An electric actuator raises and lowers a push blade. On the blade's back it needs one anchor for its rod.

- The rod ends in a fork: slot 8.5 mm wide, pin 10 mm in diameter, slot bottom 18 mm from the pin.
- Measured from the pin's axis (y forward, z up), a 40 × 20 mm tube lies on the blade's back with its middle at (29.5, -26). Its long side leans back 19° from upright.
- Above the tube the blade's back curves with a 295 mm radius and reaches farthest rearward at (24, 70).
- The actuator pulls or pushes with up to 6 kN. Seen from the blade, its line rises rearward at about 20° with the blade up and 46° with it down, and the fork swings round the pin accordingly.
- Mud, water, gravel.
- One per machine, 50 machines a year.

The fork's 8.5 mm slot calls for a single plate, and 8 mm S235 fills it with 0.5 mm of play. It is laser-cut and welded on; the eye is masked when the blade is painted, so that paint doesn't use up that play.

The eye has a 14 mm radius, which leaves 4 mm to the bottom of the slot as the fork swings. The hole is 10.2 mm. At 6 kN the pin presses with 6,000 / (10 × 8) = 75 MPa, and the metal on both sides of the hole carries about 42 MPa.

The pull changes direction by about 26°, so the plate is rooted in two places. Its lower end stands against the back of the tube, the stiffest part nearby. Above the tube it continues along the curved back of the blade, to 35 mm above the pin. The front edge is cut to both outlines, so the welds have no wide gaps to bridge.

The part in build123d (millimetres):

```python
"""Lift rib. Its heel stands on the tube's back.

Drawn flat: y (forward) runs along x here, and z (up) along y. The pin's axis is at (y, z) = (1000, 190).
"""

import math
from build123d import *

FIT_UP = 0.6  # play of cut pieces that are welded into each other
BLADE_T = 5
BLADE_Y = 1007
BLADE_Z = 260
BLADE_LEG = 150
BLADE_LEAN = 19
BLADE_R = 290
STRIP_W = 60
STRIP_OUT = 12
SPINE_W = 40
SPINE_H = 20
SPINE_R = 6
SPINE_RISE = 34
RIB_HEEL = 5
LIFT_RIB_TOP = (1017, 225)
LIFT_PINS = ((730, 358), (1000, 190))
LIFT_PIN_D = 10
EYE_R = 14
EYE_T = 8
PIN_PLAY = 0.2


def polar(radius, degrees):
    return Vector(radius * math.cos(math.radians(degrees)), radius * math.sin(math.radians(degrees)))


def heading(way):
    return math.degrees(math.atan2(way.Y, way.X))


def beside(points, distance):
    """The line that runs at a distance to the left of a line through points."""
    points = [Vector(p) for p in points]
    lefts = [Vector(0, 0, 1).cross(b - a).normalized() for a, b in zip(points, points[1:])]
    pairs = zip([lefts[0], *lefts], [*lefts, lefts[-1]])
    return [p + (a + b) * (distance / (1 + a.dot(b))) for p, (a, b) in zip(points, pairs)]


def corner(sketch, point):
    return sketch.vertices().sort_by_distance(tuple(Vector(point)))[0]


def bent(points, thickness, radius):
    """Section of a bent sheet: one face runs through points, the metal lies to its left."""
    near, far = [Vector(p) for p in points], beside(points, thickness)
    with BuildSketch() as section:
        Polygon(*near, *reversed(far), align=None)
        for k in range(1, len(near) - 1):
            turns_left = (near[k] - near[k - 1]).cross(near[k + 1] - near[k]).Z > 0
            inside, outside = (far[k], near[k]) if turns_left else (near[k], far[k])
            fillet(corner(section, inside), radius)
            fillet(corner(section, outside), radius + thickness)
    return section.sketch


BLADE_LINE = [Vector(BLADE_Y, BLADE_Z) + polar(BLADE_LEG, 90 - BLADE_LEAN), Vector(BLADE_Y, BLADE_Z), Vector(BLADE_Y, BLADE_Z) + polar(BLADE_LEG, BLADE_LEAN - 90)]
STRIP_AT = beside(BLADE_LINE, BLADE_T)[2] + polar(STRIP_W / 2 - STRIP_OUT, 90 + BLADE_LEAN)
STRIP = Plane((0, STRIP_AT.X, STRIP_AT.Y), x_dir=(-1, 0, 0), z_dir=(0, *tuple(polar(1, BLADE_LEAN))[:2]))
SPINE_AT = Location(STRIP) * Pos(0, SPINE_RISE, -BLADE_T - SPINE_H / 2)


def eye_plate(eyes, radius, foot, hole, thickness):
    """A lug with one round eye or two: their tangents run to the ends of its foot, which is listed anticlockwise."""
    eyes, ends = [Vector(p) for p in eyes], [Vector(p) for p in foot]
    touch = [eye + polar(radius, heading(end - eye) + way * math.degrees(math.acos(radius / (end - eye).length)))
             for eye, end, way in ((eyes[0], ends[0], -1), (eyes[-1], ends[-1], 1))]
    with BuildPart() as lug:
        with BuildSketch():
            with BuildLine():
                edge = Polyline(touch[0], *ends, touch[1])
                if len(eyes) > 1:
                    back = beside(eyes, radius)
                    TangentArc(touch[1], back[1], tangent=edge % 1)
                    edge = Line(back[1], back[0])
                TangentArc(edge @ 1, touch[0], tangent=edge % 1)
            make_face()
            with Locations(*eyes):
                Circle(hole / 2, mode=Mode.SUBTRACT)
        extrude(amount=thickness, dir=(0, 0, 1))
    return lug.part


def blade_front():
    """The tube's seat and all that lies in front of the blade's back, seen from the side."""
    with BuildSketch() as room:
        add(bent(BLADE_LINE, BLADE_R / 2, BLADE_R / 2 + BLADE_T))
        with Locations((SPINE_AT.position.Y, SPINE_AT.position.Z)):
            with Locations(polar(SPINE_H / 2, BLADE_LEAN)):
                RectangleRounded(2 * SPINE_H, SPINE_W + FIT_UP, SPINE_R - 1, rotation=BLADE_LEAN)
    return room.sketch


def back_rib(eyes, radius, heel, top, hole, thickness):
    """A rib on the blade's back, from the corners of its heel up to (y, z) = top."""
    with BuildPart() as rib:
        add(eye_plate(eyes, radius, [*heel, (heel[-1].X, top[1]), top], hole + PIN_PLAY, thickness))
        extrude(blade_front(), thickness, dir=(0, 0, 1), mode=Mode.SUBTRACT)
    return rib.part


heel = [(SPINE_AT * Pos(0, SPINE_R - SPINE_W / 2, z)).position for z in (-SPINE_H / 2 - RIB_HEEL, SPINE_H / 2)]

result = back_rib(LIFT_PINS[1:], EYE_R, [Vector(p.Y, p.Z) for p in heel], LIFT_RIB_TOP, LIFT_PIN_D, EYE_T)
```
